This housing is the turning shoulder of a robot arm and links its first two joints; 300 a year. Measured up the first joint's axis from the lower mouth, a reducer's 110 mm flange seats at 43.5 mm, with a 91.96 mm pilot, twelve M5 screws on 100 mm reaching 8.5 mm past the seat, and a 4 mm diamond pin on the same circle. A 91.5 mm motor unit behind it enters from the mouth too. A 112 × 5 mm lip seal closes the mouth, and a cap with a 109.7 mm lip the top, at 140 mm.

The second joint's axis leaves sideways at 75 mm. Its flange has a 99.92 mm spigot, 16.5 mm long, a shoulder 106.5 mm from the first axis, eight radial M5 threads 8.25 mm behind that shoulder and a 4 mm key pin. The next housing turns from 107 mm outward. Either joint may give 233 N m. Gel and disinfectant run over it.

Two crossing bores with a seat deep inside one of them suit a cored casting: A356, sand cast, with the core held through the three openings. Seats and bores are machined afterwards from 1.3 to 3 mm of stock.

The wall is 4.5 mm, and 3 mm where it is bored out for the seal. Twisting the side branch with 233 N m gives only 233,000 / (2 × 9,090 × 4.5) = 3 MPa, so casting and stiffness set it, not strength.

A 10 mm ring inside carries the reducer. Its 92 mm bore centres the pilot and lets the motor unit through, and the pin's hole is 6 mm deep. Bore and hole are cut in one set-up.

The side face stops at 106.5 mm, where the flange's shoulder rests, and leaves a 0.5 mm running gap to the next housing. Its 100 mm bore takes the spigot, with a notch for the key pin. The pin slides in along the branch and stands out 6 mm, where the flange's shoulder covers only 2 mm, so this notch, which lies on top, opens into the running gap. Left empty, it would let disinfectant stand in it and creep in along the spigot's 0.04 mm clearance. So both are sealed with neutral-curing silicone, which doesn't attack the aluminium: a thin bead goes into the bore's 0.5 mm chamfer, under the shoulder, and the notch is filled from outside once the screws are tight. A strip of plastic film in the running gap meanwhile keeps the silicone off the next housing and its lip seal. It cures before the band goes on, and is renewed whenever the joint has been taken off. The eight countersinks lie in a 115 mm rebate, so a band can cover them flush with the 118 mm outside.

The model, in CadQuery:

```python
"""Base housing."""

import cadquery as cq

LEAD = 0.5  # lead-in chamfer
SUNK = 0.3  # depth of a countersunk head under a round face
CLEAR = {3: 3.4, 4: 4.5, 5: 5.5, 6: 6.6, 8: 9}
KEYWAY_PLAY = 0.1
FLAT_HEAD = {3: 6.72, 4: 8.96, 5: 11.2}

SEAM, BAND_T = 0.5, 1.5  # running gap between two links; thickness of the band over their screws
SEAM_SCREWS = 8
SEAM_START = 22.5
REGISTER_DEPTH = 4
CAST_STOCK, CORE_STOCK = 3, 2


class LARGE:
    """J1 to J3: size 32 gear with a short cup, 85 x 23 motor."""
    od, wall, branch_z, top, blend = 118, 4.5, 75, 140, 8
    mouth, seat_z, ring_z, pilot, register = 112, 43.5, 53.5, 92, 110
    spigot, spigot_l = 100, 17
    seam_screw, seal_w, pin = (5, 16), 5, (4, 12)
    gear_d, gear_pcd, gear_screw, gear_screws = 110, 100, (5, 40), 12


m = LARGE
m.rebate = m.od - 2 * BAND_T
m.seam_z = -(SEAM + m.spigot_l) / 2
m.seal_z = 0.5 + m.seal_w
m.pin_seat = m.pin[1] / 2
SHOULDER = 182
BASE_REACH = SHOULDER - m.branch_z - SEAM


def turned(outline):
    """Corners (radius, z), turned about the housing's axis."""
    return cq.Workplane("XZ").polyline(outline).close().revolve(360, (0, 0), (0, 1))


def turned_branch(outline):
    """Corners (x, radius), turned about the branch's axis."""
    return (
        cq.Workplane("XZ", origin=(0, 0, m.branch_z))
        .polyline(outline).close()
        .revolve(360, (0, 0), (1, 0))
    )


def housing_body():
    """The outside of a housing as cast."""
    full, root, far = BASE_REACH - m.spigot_l, m.od * 0.95, BASE_REACH + CAST_STOCK
    tip = root + (m.od - root) * far / full
    arm = turned_branch([(0, 0), (0, root / 2), (far, tip / 2), (far, 0)])
    return (
        cq.Workplane("XY", origin=(0, 0, -CAST_STOCK))
        .circle(m.od / 2).extrude(m.top + 2 * CAST_STOCK)
        .rotate((0, 0, 0), (0, 0, 1), 180)
        .union(arm)
        .edges("%BSPLINE").fillet(m.blend)
    )


def branch_core():
    """The room inside the branch as cast."""
    bore, wide = m.od - 2 * m.wall, BASE_REACH - m.spigot_l - m.wall
    mouth = m.spigot - 2 * CORE_STOCK
    arm = turned_branch([
        (0, 0), (0, m.od * 0.95 / 2 - m.wall), (wide, (bore - 1.5) / 2),
        (wide, mouth / 2), (BASE_REACH, mouth / 2), (BASE_REACH, 0),
    ]).edges(cq.selectors.RadiusNthSelector(-1)).fillet(3)
    ring = cq.Workplane("XY").circle(m.od / 2 - 0.7).extrude(m.ring_z + 2)
    return arm.cut(ring)  # the gear's seat ring stays whole


def gear_room():
    """The bore behind the lip seal's shoulder."""
    return m.gear_d + 0.6


def barrel_cutter():
    """The room inside the barrel, with the gear's seat, the register and both end faces."""
    far, bore, neck = m.od / 2 + 5, m.od / 2 - m.wall, (m.register - 3) / 2
    mouth, room, pilot, register = m.mouth / 2, gear_room() / 2, m.pilot / 2, m.register / 2
    return turned([
        (0, -10), (far, -10), (far, 0),
        (mouth + LEAD, 0), (mouth, LEAD), (mouth, m.seal_z),
        (room, m.seal_z), (room, m.seat_z),
        (pilot + LEAD, m.seat_z), (pilot, m.seat_z + LEAD), (pilot, m.ring_z),
        (bore - 4, m.ring_z), (bore, m.ring_z + 4), (bore, m.top - 9),
        (neck, m.top - 6), (neck, m.top - REGISTER_DEPTH),
        (register, m.top - REGISTER_DEPTH), (register, m.top - LEAD), (register + LEAD, m.top),
        (far, m.top), (far, m.top + 10), (0, m.top + 10),
    ]).rotate((0, 0, 0), (0, 0, 1), 180)


def countersunk(size, depth, sunk=SUNK):
    """The cutter of a clearance hole for an ISO 10642 screw, from x = 0 inward."""
    top = FLAT_HEAD[size] + 2 * sunk
    return (
        cq.Workplane("XY")
        .polyline([
            (-depth, 0), (-depth, CLEAR[size] / 2), ((CLEAR[size] - top) / 2, CLEAR[size] / 2),
            (0.5, (top + 1) / 2), (0.5, 0),
        ]).close()
        .revolve(360, (0, 0), (1, 0))
    )


def keyway():
    """Open to the face, so that the pin slides in; filled with silicone once the screws are tight."""
    width, depth = m.pin[0] + KEYWAY_PLAY, 2 * m.pin[0]
    return (
        cq.Workplane("XY", origin=(BASE_REACH - depth, 0, m.branch_z + m.spigot / 2 - 1))
        .box(depth, width, (m.rebate - m.spigot) / 2 + 2, centered=(False, True, False))
    )


def socket_cutter():
    """What is machined off a link's end that takes an output flange: face, bore and band's rebate."""
    deep, past, far = BASE_REACH - m.spigot_l, BASE_REACH + 10, m.od / 2 + 10
    spigot, rebate = m.spigot / 2, m.rebate / 2
    return turned_branch([
        (deep, 0), (deep, spigot),
        (BASE_REACH - LEAD, spigot), (BASE_REACH, spigot + LEAD),
        (BASE_REACH, rebate - 0.3), (BASE_REACH - 0.3, rebate),
        (deep + SEAM, rebate), (deep + SEAM, far), (past, far), (past, 0),
    ])


sink = countersunk(m.seam_screw[0], (m.rebate - m.spigot) / 2 + 1).val()
seam_holes = (
    cq.Workplane("YZ", origin=(BASE_REACH + SEAM + m.seam_z, 0, m.branch_z))
    .polarArray(m.rebate / 2, SEAM_START, 360, SEAM_SCREWS)
    .eachpoint(lambda at: sink.moved(at), useLocalCoordinates=True)
)
gear_holes = (
    cq.Workplane("XY", origin=(0, 0, m.seat_z))
    .polarArray(m.gear_pcd / 2, 180 / m.gear_screws, 360, m.gear_screws)
    .circle(m.gear_screw[0] / 2).extrude(m.ring_z - m.seat_z + 4)
)
# The pin clocks the gear in its housing, so a joint keeps its zero
gear_pin = (
    cq.Workplane("XY", origin=(m.gear_pcd / 2, 0, m.seat_z))
    .circle(m.pin[0] / 2).extrude(m.pin_seat)
)

result = (
    housing_body()
    .cut(branch_core())
    .cut(barrel_cutter())
    .cut(socket_cutter())
    .cut(keyway())
    .cut(seam_holes)
    .cut(gear_holes)
    .cut(gear_pin)
)
```
